Inside a glass instrument sphere, 404 mm in bore, a stack of batteries and electronics of about 4.5 kg needs a level base that neither drills the glass nor loads it at a point. Measured from the sphere's centre, the stack's flat tray is 316 mm across and lies 120 mm down, held by six M5 studs on a radius of 138 mm, and a sensor case 138 mm across stands in the middle. At 6,000 m the bore's radius shrinks by about 1.2 mm; handling reaches 2 g, the air inside is dry, and 30 are wanted a year.

Glass must not meet a hard edge, and a rigid seat would be squeezed as the sphere shrinks. So the ring's outside is turned to a radius of 200 mm. That leaves an even 2 mm for a soft sealant bed, more than the 1.2 mm of shrinkage, and the bed also glues the ring in.

PVC bonds well, insulates and is easy to turn from thick tube. The ring is 15 mm high, so each stud has a thread three diameters long, tapped right through. Its top is 316 mm across, like the tray, and supports it to the edge.

Below, the curve draws the outside in to a radius of 147.6 mm. With a bore of 256 mm, about 7 mm of plastic remains on each side of the M5 threads at the foot. The open middle leaves the sensor case free, so the two can be bedded one after the other.

The part in build123d (millimetres):

```python
"""Mounting ring."""

from math import cos, radians, sin, sqrt
from build123d import *

GLASS_BORE_R = 202
BED = 2
ROOM_R = GLASS_BORE_R - BED
MOUNT_RING_Z = -135
MOUNT_RING_H = 15
MOUNT_RING_BORE_R = 128
STUD_R = 138
PACKS = 6
TRAY_R = 158
TRAY_Z = MOUNT_RING_Z + MOUNT_RING_H


def polar(r, angle):
    return r * cos(radians(angle)), r * sin(radians(angle))


def bores(places, d, depth):
    """Flat-bottomed holes, each sunk along -z of its place."""
    return [place * Pos(0, 0, -depth) * Solid.make_cylinder(d / 2, depth + 1) for place in places]


STUDS = [polar(STUD_R, k * 360 / PACKS) for k in range(PACKS)]
MOUNT_RING_LIP = -sqrt(ROOM_R**2 - TRAY_R**2)
MOUNT_RING_FOOT_R = sqrt(ROOM_R**2 - MOUNT_RING_Z**2)

with BuildPart() as ring:
    with BuildSketch(Plane.XZ):
        with BuildLine():
            RadiusArc((TRAY_R, MOUNT_RING_LIP), (MOUNT_RING_FOOT_R, MOUNT_RING_Z), ROOM_R)
            Polyline((TRAY_R, MOUNT_RING_LIP), (TRAY_R, TRAY_Z), (MOUNT_RING_BORE_R, TRAY_Z), (MOUNT_RING_BORE_R, MOUNT_RING_Z), (MOUNT_RING_FOOT_R, MOUNT_RING_Z))
        make_face()
    revolve(axis=Axis.Z)
    add(bores([Pos(x, y, TRAY_Z) for x, y in STUDS], 5, MOUNT_RING_H + 1), mode=Mode.SUBTRACT)

result = ring.part
```
